At the elbow of a palletizing robot, this lever passes the pull of one levelling link on to another, so that the gripper stays level. It swings on a fixed stub. Measure along the stub's axis from the stub's flange face, and angles from the rearward level. The stub carries two taper roller bearings, 40 × 68 × 19, the first starting at 14 mm with 8 mm between them, and a 50 × 62 × 7 lip seal ahead of them. The hub's mouth, at 73 mm, takes a cap with six M6 screws on a 102 mm circle. Two 30 mm pins, each held by an M10 screw, sit 400 mm from the axis at 144° and 29°. They point back toward the arm from faces at 4 mm; the links fill the space up to 2 mm. Their pulls reach 7 and 5.2 kN, in a plane at −29 mm. A cable bracket needs two M8 threads 32 mm apart on a line that falls 27° to the rear, around 257 mm forward and 225 mm up, at 68 mm. 400 a year, outdoors never.

The two pulls lie well to one side of the bearings, so they twist the lever as well as bend it. I make it a plate 50 mm deep, with 16 mm pockets in both faces that leave an 18 mm web inside a rim about 11 mm wide. The metal then lies far from the middle, where it resists bending. Against twist that helps little, as the section is open and only the thickness of web and rim counts. The larger pull, 60 mm from mid-depth, twists with 7 kN × 60 mm = 420 N m, which makes about 50 MPa of shear in the web where the pocketed arm is narrowest. Ductile iron bears that easily.

At 400 a year this is a sand casting in ductile iron. It has 1.5° of draft both ways from a parting at mid-depth, and the pockets have 5°. Hollow blends lead from the plate into the bosses on the outer face. A curved slot 27 mm wide passes through above the hub.

The hub is about 128 mm across, which leaves iron for the cap's threads round the 68 mm bearing seat. It is bored first, and the pin seats are bored from it, because the 400 mm levers decide how level the gripper stays. Each seat is 26 mm deep, with the M10 thread behind it.

The part in build123d (millimetres):

```python
"""Bell crank. X points to the rear and Y up; Z runs along the stub's axis, away from the arm, with the stub's flange face at Z = 204."""

import math
from collections import namedtuple
from functools import cache
from build123d import *

CRANK_ARM, CRANK_FRONT_ANGLE, CRANK_REAR_ANGLE = 400, 144, 29
N7 = 0.03
LEAD_IN = 0.8
PITCH = {3: 0.5, 4: 0.7, 5: 0.8, 6: 1, 8: 1.25, 10: 1.5, 12: 1.75, 14: 1.5, 16: 2}  # M14 is a fine thread
DRAFT = 1.5
POCKET_DRAFT = 5
FLARE, FLARE_INSET, BLEND_SINK = 8, 3, 0.2  # blends from the plate's face into its bosses, and how far inside the edge they end
CRANK_S, CRANK_BODY_S, CRANK_HUB_R, CRANK_HUB_S, CRANK_REAR_R = (208, 270), (210, 260), 63, (206, 277), 50
CRANK_TOP = [(-296, 262), (50, 168), (332, 236)]
CRANK_FRONT_EDGE, CRANK_REAR_EDGE = [(-340, 198), (-190, 110), (-50, -36)], [(42, -44), (200, 72), (366, 152)]
CRANK_RIM, CRANK_POCKET, CRANK_POCKET_R, CRANK_SLOT = 11, 16, (80, 305, 338), (119, 58, 122, 27)
CRANK_PAD, CRANK_PAD_ANGLE, CRANK_PAD_S = (-257, 225), -27, 272
BOSS_R = 46
Pivot = namedtuple("Pivot", "bearing seal shoulder spacer washer screw face cap cap_d circle cap_screw")
SMALL_BEARING, LARGE_BEARING = (30, 55, 17), (40, 68, 19)  # 32006, 32008
LINK_PIVOT = Pivot(SMALL_BEARING, (38, 50, 7), 13, 6, 4, 10, 65, 6, 90, 72, 5)
ELBOW_PIVOT = Pivot(LARGE_BEARING, (50, 62, 7), 14, 8, 6, 12, 73, 10, 122, 102, 6)
PIVOT_GAP = 2
PIN_SEAT = 26
SEAL_WALL = 2
CUP_WIDTH = {SMALL_BEARING: 13, LARGE_BEARING: 14.5}
CAGE_ROOM = {SMALL_BEARING: 52, LARGE_BEARING: 65}


def polar(r, angle, at=(0, 0)):
    return (at[0] + r * math.cos(math.radians(angle)), at[1] + r * math.sin(math.radians(angle)))


def ring(circle, count, start=None):
    """Points on a bolt circle; they straddle the X axis unless start is given."""
    return [polar(circle / 2, (180 / count if start is None else start) + 360 * k / count) for k in range(count)]


def up(z, at=(0, 0)):
    return Plane((*at, z), (1, 0, 0), (0, 0, 1))


def down(z, at=(0, 0)):
    return Plane((*at, z), (1, 0, 0), (0, 0, -1))


CRANK_FRONT, CRANK_REAR = polar(CRANK_ARM, CRANK_FRONT_ANGLE), polar(CRANK_ARM, CRANK_REAR_ANGLE)
Cut = namedtuple("Cut", "kind name plane points d depth")
CENTRE = [(0, 0)]


def seat(name, plane, d, depth, points=CENTRE):
    """A finished bore with a lead-in."""
    return Cut("seat", name, plane, points, d, depth)


def bored(name, plane, d, depth, points=CENTRE):
    """A finished bore with a plain mouth, as nothing is pressed into it."""
    return Cut("bored", name, plane, points, d, depth)


def tapped(name, plane, points, d, depth, through=False):
    return Cut("tapped through" if through else "tapped", name, plane, points, d, depth)


def pilot_hole(cut):
    """Diameter and full depth of the drill that goes before a tap or a reamer."""
    if cut.kind.startswith("tapped"):
        return round(cut.d - PITCH[cut.d] + 0.01, 1), cut.depth + 3 * PITCH[cut.d]
    return cut.d - 0.2, cut.depth + 2


@cache
def hole_form(kind, d, depth):
    r = d / 2
    outline = [(0, 0), (r + LEAD_IN, 0), (r, -LEAD_IN)] if kind == "seat" else [(0, 0), (r, 0)]
    outline.append((r, -depth))
    if kind in ("tapped", "reamed"):
        core, deep = pilot_hole(Cut(kind, "", None, None, d, depth))
        outline += [(core / 2, -depth), (core / 2, -deep), (0, -deep - 0.3 * core)]
    else:
        outline.append((0, -depth - 0.3 * d * (kind == "blind")))
    return Solid.revolve(Face(Wire.make_polygon([(x, 0, z) for x, z in outline])), 360, Axis.Z)


def machine(cuts):
    """Takes the holes of a table out of the part that is being built."""
    forms = [hole_form(cut.kind, cut.d, cut.depth).moved(cut.plane.location * Location(at)) for cut in cuts for at in cut.points]
    if forms:
        add(forms, mode=Mode.SUBTRACT)


def pin_holder(plane):
    return [seat("pin seat", plane, SMALL_BEARING[0], PIN_SEAT), tapped("pin screw", plane.offset(-PIN_SEAT), CENTRE, LINK_PIVOT.screw, 20)]


def seal_seat(plane, seal):
    """The seal is pressed home against a wall."""
    return [seat("seal seat", plane, *seal[1:]), bored("seal wall", plane.offset(-seal[2]), seal[0] + 4, SEAL_WALL)]


def bearing_housing(plane, p):
    """Bored from the cap's side: two cups back to back on a shoulder, room for the cage, and the seal behind it."""
    floor, mouth = p.shoulder + p.bearing[2] - CUP_WIDTH[p.bearing], PIVOT_GAP + SEAL_WALL + p.seal[2]
    return [seat("bearing seat", plane, p.bearing[1] - N7, p.face - floor), bored("cage room", plane.offset(floor - p.face), CAGE_ROOM[p.bearing], floor - mouth),
            *seal_seat(plane.offset(mouth - p.face), p.seal), tapped("cap screws", plane, ring(p.circle, 6), p.cap_screw, 2 * p.cap_screw + 4)]


CRANK_PAD_SCREWS = [polar(k * 16, CRANK_PAD_ANGLE, CRANK_PAD) for k in (1, -1)]
CRANK_CUTS = [
    *bearing_housing(up(CRANK_HUB_S[1]), ELBOW_PIVOT),
    tapped("conduit bracket screws", up(CRANK_PAD_S), CRANK_PAD_SCREWS, 8, 16),
    *pin_holder(down(CRANK_S[0], CRANK_FRONT)),
    *pin_holder(down(CRANK_S[0], CRANK_REAR)),
]


def spun(outline, radius=0):
    """An outline (r, z) revolved about Z; its corners off the axis may be rounded."""
    with BuildPart() as part:
        with BuildSketch(Plane.XZ) as sketch:
            with BuildLine():
                Polyline(*outline, close=True)
            make_face()
            if radius:
                fillet([v for v in sketch.vertices() if v.X > 0.01], radius)
        revolve(axis=Axis.Z)
    return part.part


def barrel(r, z, parting=None, edge=2):
    """A round boss from z[0] to z[1], drafted both ways from the parting if one is given."""
    lean = 0 if parting is None else math.tan(math.radians(DRAFT))
    mid = z[0] if parting is None else parting
    waist = [(r, mid)] if z[0] < mid < z[1] else []
    with BuildPart() as part:
        add(spun([(0, z[0]), (r - lean * abs(mid - z[0]), z[0]), *waist, (r - lean * abs(z[1] - mid), z[1]), (0, z[1])]))
        rims = part.edges().filter_by(GeomType.CIRCLE).group_by(Axis.Z)
        fillet(rims[0] + rims[-1], edge)
    return part.part


def tapered(sketch, z, height, angle):
    """A sketch at z, extruded up or down, narrowing by the angle."""
    with BuildPart() as part:
        with BuildSketch():
            add(sketch)
        extrude(amount=abs(height), dir=(0, 0, 1))
        draft([f for f in part.faces() if abs(f.normal_at().Z) < 0.5], Plane.XY, angle)
        if height < 0:
            mirror(about=Plane.XY, mode=Mode.REPLACE)
    return part.part.moved(Location((0, 0, z)))


def drafted(sketch, z, parting, edge):
    """A plate from z[0] to z[1], drafted both ways from the parting, with its rims rounded."""
    with BuildPart() as part:
        for end in z:
            add(tapered(sketch, parting, end - parting, DRAFT))
        rims = part.edges().group_by(Axis.Z)
        fillet(rims[0] + rims[-1], edge)
    return part.part


def dent(sketch, z, depth, edge=4):
    """The tool for a cast pocket that opens at z; a negative depth for one that opens downward."""
    with BuildPart() as part:
        add(tapered(sketch, z, -depth, POCKET_DRAFT))
        fillet(part.edges().group_by(Axis.Z)[0 if depth > 0 else -1], edge)
    return part.part


def pad(sketch, z, height):
    with BuildPart() as part:
        add(tapered(sketch, z, height, POCKET_DRAFT))
    return part.part


def flare(outline, at, r, faces, parting):
    """The blends by which both faces of a plate rise into a round boss."""
    with BuildSketch() as flat:
        add(outline)
        offset(amount=-FLARE_INSET)
    low, high = faces[0] + BLEND_SINK, faces[1] - BLEND_SINK
    with BuildPart() as part:
        with BuildSketch(Plane.XZ):
            with BuildLine():
                upper = SagittaArc((r + FLARE, high), (r - 1, high + FLARE), FLARE / 5)
                lower = SagittaArc((r - 1, low - FLARE), (r + FLARE, low), FLARE / 5)
                Line(upper @ 1, lower @ 0)
                Line(lower @ 1, upper @ 0)
            make_face()
        revolve(axis=Axis.Z)
        add(drafted(flat.sketch, (low - 2 * FLARE, high + 2 * FLARE), parting, 1).moved(Location((-at[0], -at[1]))), mode=Mode.INTERSECT)
    return part.part.moved(Location(at))


def oval(length, width, angle=0):
    with BuildSketch() as sketch:
        SlotOverall(length, width, rotation=angle)
    return sketch.sketch


CRANK_PARTING = sum(CRANK_BODY_S) / 2


@cache
def bell_crank_casting():
    with BuildSketch() as plate:
        with BuildLine():
            ThreePointArc(*CRANK_TOP)
            Line(CRANK_TOP[0], CRANK_FRONT_EDGE[0])
            ThreePointArc(*CRANK_FRONT_EDGE)
            Line(CRANK_FRONT_EDGE[2], CRANK_REAR_EDGE[0])
            ThreePointArc(*CRANK_REAR_EDGE)
            Line(CRANK_REAR_EDGE[2], CRANK_TOP[2])
        make_face()
    with BuildSketch() as blunt:
        add(plate.sketch)
        fillet(blunt.vertices(), 8)
    with BuildSketch() as pocket:
        add(plate.sketch)
        offset(amount=-CRANK_RIM, kind=Kind.INTERSECTION)
        with Locations((0, -6)):
            Circle(CRANK_POCKET_R[0] + 6, mode=Mode.SUBTRACT)
        for reach, angle in zip(CRANK_POCKET_R[1:], (CRANK_FRONT_ANGLE, CRANK_REAR_ANGLE)):
            with Locations(polar(reach + 100, angle)):
                Rectangle(200, 200, rotation=angle, mode=Mode.SUBTRACT)
        fillet(pocket.vertices(), 8)
    r, start, end, width = CRANK_SLOT
    with BuildSketch() as slot:
        with BuildLine(mode=Mode.PRIVATE):
            arc = CenterArc((0, 0), r, start, end - start)
        SlotArc(arc, width)
    above = Solid.make_box(1000, 1000, 100, up(CRANK_PARTING, (-500, -500)))
    with BuildPart() as crank:
        add(drafted(blunt.sketch, CRANK_BODY_S, CRANK_PARTING, 3))
        add(dent(pocket.sketch, CRANK_BODY_S[1] + 1, CRANK_POCKET + 1), mode=Mode.SUBTRACT)
        add(dent(pocket.sketch, CRANK_BODY_S[0] - 1, -CRANK_POCKET - 1), mode=Mode.SUBTRACT)
        for way in (1, -1):
            add(tapered(slot.sketch, CRANK_PARTING, way * 12, -POCKET_DRAFT), mode=Mode.SUBTRACT)
        add(barrel(CRANK_HUB_R + 1, CRANK_HUB_S, CRANK_PARTING, 1.5))
        for at, r in ((CRANK_FRONT, BOSS_R), (CRANK_REAR, CRANK_REAR_R)):
            with Locations(at):
                add(barrel(r + 1, CRANK_S, CRANK_PARTING))
        for at, r in ((CENTRE[0], CRANK_HUB_R), (CRANK_FRONT, BOSS_R), (CRANK_REAR, CRANK_REAR_R)):
            add(flare(blunt.sketch, at, r, CRANK_BODY_S, CRANK_PARTING) & above)
        with Locations(CRANK_PAD):
            add(pad(oval(58, 26, CRANK_PAD_ANGLE), CRANK_BODY_S[1] - 6, CRANK_PAD_S - CRANK_BODY_S[1] + 6))
    return crank.part


with BuildPart() as crank:
    add(bell_crank_casting())
    machine(CRANK_CUTS)

result = crank.part
```
